- Raises and lowers a mower's cutter when a motor turns a screw.
- Datum: the screw's axis, and the lower stop's face as zero height (mm).
- Screw: stainless, M8 × 1.25. A fixed 5 mm guide rod stands parallel to it, 20 away.
- Stops at 0 and +50, round both screw and rod; travel 30 at 2 mm/s.
- A loose block, 33 × 12 × 10, rests on the slider with its middle 28 to one side, square to the line from screw to rod. It has two upright 7.9 holes, 21 apart, and must be free to rise 15 but not come off.
- The block brings up to 18 N of cutter weight. The motor can push 200 N against the stops.
- On the opposite side, 18 from the screw, a sensor looks up for a 6 × 3 magnet. Its board starts 15 from the screw, with its top at +8.
- The motor, 25 across, stands upright with its axis 27 from the screw's, on the side away from the rod, and reaches from +2 to +53.
- No lubrication in service. 20,000 a year.

The slider is its own nut and runs dry on steel, so it is acetal. The screw's hole is cored, then drilled and tapped, which gives a truer thread than moulding it.

Stops 50 mm apart and 30 of travel fix the height at 20 mm. That also gives 16 turns of thread: 200 N over roughly π × 8 × 20 / 2 = 250 mm² is under 1 MPa. A sleeve with 0.3 mm of play at its top and 0.7 at its foot follows the rod and keeps the slider from turning.

A 3 mm plate reaches out under the block, stiffened by two sloping ribs, because 18 N at 28 mm bends it with 0.5 N m. Two posts, 7 mm across at their tips, guide the block. They end 25 mm above the plate, the block's 10 plus 15 of rise, where a screw and washer stop it.

On the other side a short arm holds the magnet. It is cut away below 11 mm, so it clears the sensor board at the lowest setting.

The part in build123d (millimetres):

```python
"""Height slider. Stands on z = 0, the lower stop's face at the lowest setting; the screw's axis is at x = 233, y = 90.
Its finger carries the float block, which can rise on the two posts."""

import math
from build123d import *

DRAFT = 1
BOSS_M = 7.5
PILOT_M = 2.85
SIDES = (-1, 1)


def oblong(x0, x1, y0, y1, r=0):
    return [(x0, y0, r), (x1, y0, r), (x1, y1, r), (x0, y1, r)]


STOP_POST_D = 7
MAGNET_D, MAGNET_T = 6, 3  # the magnet over the sensor
FLOAT = 15
SCREW_AT = (233, 90)
ROD_AT = (213, 90)
ROD_D = 5
LEAD_D = 8
SLIDER_HIGH, FINGER_T, BLOCK_HIGH, BLOCK_Y, HOME_MAGNET_Z = 20, 3, 10, 62, 12.5
BLOCK_POSTS = [(SCREW_AT[0] + side * 10.5, BLOCK_Y) for side in SIDES]
BLOCK_STOP = FINGER_T + BLOCK_HIGH + FLOAT


def lean(height, angle=DRAFT):
    return abs(height) * math.tan(math.radians(angle))


def outline(corners, inset=0):
    """A closed wire through corners (x, y) or (x, y, radius), set in by inset."""
    if sum(a[0] * b[1] - b[0] * a[1] for a, b in zip(corners, corners[1:] + corners[:1])) < 0:
        corners = corners[::-1]
    points, bends = [Vector(*c[:2]) for c in corners], []
    for k, p in enumerate(points):
        a, b = (p - points[k - 1]).normalized(), (points[(k + 1) % len(points)] - p).normalized()
        turn = math.atan2(a.cross(b).Z, a.dot(b))
        inward = Vector(-a.Y - b.Y, a.X + b.X).normalized()
        p += inward * inset / math.cos(turn / 2)
        if len(corners[k]) > 2 and corners[k][2]:
            r = max(corners[k][2] - math.copysign(1, turn) * inset, 0.5)
            run = r * abs(math.tan(turn / 2))
            bends.append((p - a * run, p + inward * math.copysign(r / math.cos(turn / 2) - r, turn), p + b * run))
        else:
            bends.append((p,))
    edges = []
    for bend, following in zip(bends, bends[1:] + bends[:1]):
        edges += [Edge.make_three_point_arc(*bend)] if len(bend) > 1 else []
        edges.append(Edge.make_line(bend[-1], following[0]))
    return Wire(edges)


def stepped(corners, levels, plane=Plane.XY):
    """A ruled loft of one outline through levels (inset, height)."""
    return Solid.make_loft([plane.offset(z) * outline(corners, inset) for inset, z in levels], ruled=True)


def drafted(corners, z0, z1, inset=0, angle=DRAFT, plane=Plane.XY):
    """An extrusion that narrows from z0 toward z1."""
    return stepped(corners, [(inset, z0), (inset + lean(z1 - z0, angle), z1)], plane)


def slab(corners, z0, z1, inset=0, plane=Plane.XY):
    return Solid.extrude(plane.offset(z0) * Face(outline(corners, inset)), plane.z_dir * (z1 - z0))


def rod(at, z0, z1, d, plane=Plane.XY):
    return plane.location * Pos(*at, min(z0, z1)) * Solid.make_cylinder(d / 2, abs(z1 - z0))


def post(at, z0, z1, d, angle=0.7, plane=Plane.XY):
    """A round boss from its root z0 to its tip z1, where it is d across."""
    radii = (d / 2 + lean(z1 - z0, angle), d / 2)
    return plane.location * Pos(*at, min(z0, z1)) * Solid.make_cone(*(radii if z1 > z0 else radii[::-1]), abs(z1 - z0))


def cored(at, mouth, end, d, plane=Plane.XY):
    """A moulded hole that is d across at its mouth and narrows toward its end."""
    return post(at, mouth, end, d - 2 * lean(end - mouth, 0.6), 0.6, plane)


def boss(at, z0, z1, d=BOSS_M, pilot=PILOT_M):
    """A screw boss from its root z0 to its tip z1."""
    return post(at, z0, z1, d) - cored(at, z1, z0, pilot)


def rib(a, b, z0, z1, thick=1.6):
    """A rib from a to b, from its root z0 to its tip z1, where it is that thick."""
    along = Vector(*b) - Vector(*a)
    place = Pos(*a) * Rot(0, 0, math.degrees(math.atan2(along.Y, along.X)))
    return place * drafted(oblong(0, along.length, -thick / 2, thick / 2), z0, z1, -lean(z1 - z0, 0.6), 0.6)


def faceted(body, facets, wall=0, twin=True):
    """Cuts away what lies above each plane through three points, and above its twin on the other side."""
    for points in facets:
        for side in SIDES if twin and any(p[1] for p in points) and not square_to_x(points) else (1,):
            a, b, c = (Vector(x, side * y, z) for x, y, z in points)
            up = (b - a).cross(c - a).normalized()
            up *= math.copysign(1, up.Z)
            body = body.split(Plane(a - up * wall, z_dir=up), Keep.BOTTOM)
    return body


def square_to_x(points):
    a, b, c = map(Vector, points)
    return abs((b - a).cross(c - a).Y) < 1e-6


def slider_magnet():
    return SCREW_AT[0], SCREW_AT[1] + 18


(x, y), magnet = SCREW_AT, slider_magnet()
with BuildPart() as slider:
    add([post(SCREW_AT, 0, SLIDER_HIGH, 14), post(ROD_AT, 0, SLIDER_HIGH, 10), rib(ROD_AT, SCREW_AT, 0, SLIDER_HIGH - 1, 2.5)])
    add([drafted([(x - 16, BLOCK_Y - 6, 5), (x + 16, BLOCK_Y - 6, 5), (x + 16, BLOCK_Y + 8, 5), (x + 5, y - 3), (x - 16, y - 3)], 0, FINGER_T), *(boss(at, FINGER_T, BLOCK_STOP, STOP_POST_D) for at in BLOCK_POSTS)])
    add([faceted(rib((at, BLOCK_Y + 8), (at, end), 0, 16, 2), [((0, BLOCK_Y + 8, 5), (9, BLOCK_Y + 8, 5), (0, y - 6, 16))], twin=False) for at, end in ((x, y - 5), (x - 11, y))])
    add([rib(SCREW_AT, magnet, 0, 15, 2.5) - slab([(y + 7.5, -1), (y + 30, -1), (y + 30, 11), (y + 12, 11)], x - 5, x + 5, plane=Plane.YZ), post(magnet, 11, HOME_MAGNET_Z + MAGNET_T, 9.5)])
    add([rod(SCREW_AT, 0, SLIDER_HIGH, LEAD_D), post(ROD_AT, 0, SLIDER_HIGH, ROD_D + 0.3, 0.55), rod(magnet, HOME_MAGNET_Z, SLIDER_HIGH, MAGNET_D - 0.1)], mode=Mode.SUBTRACT)

result = slider.part
```
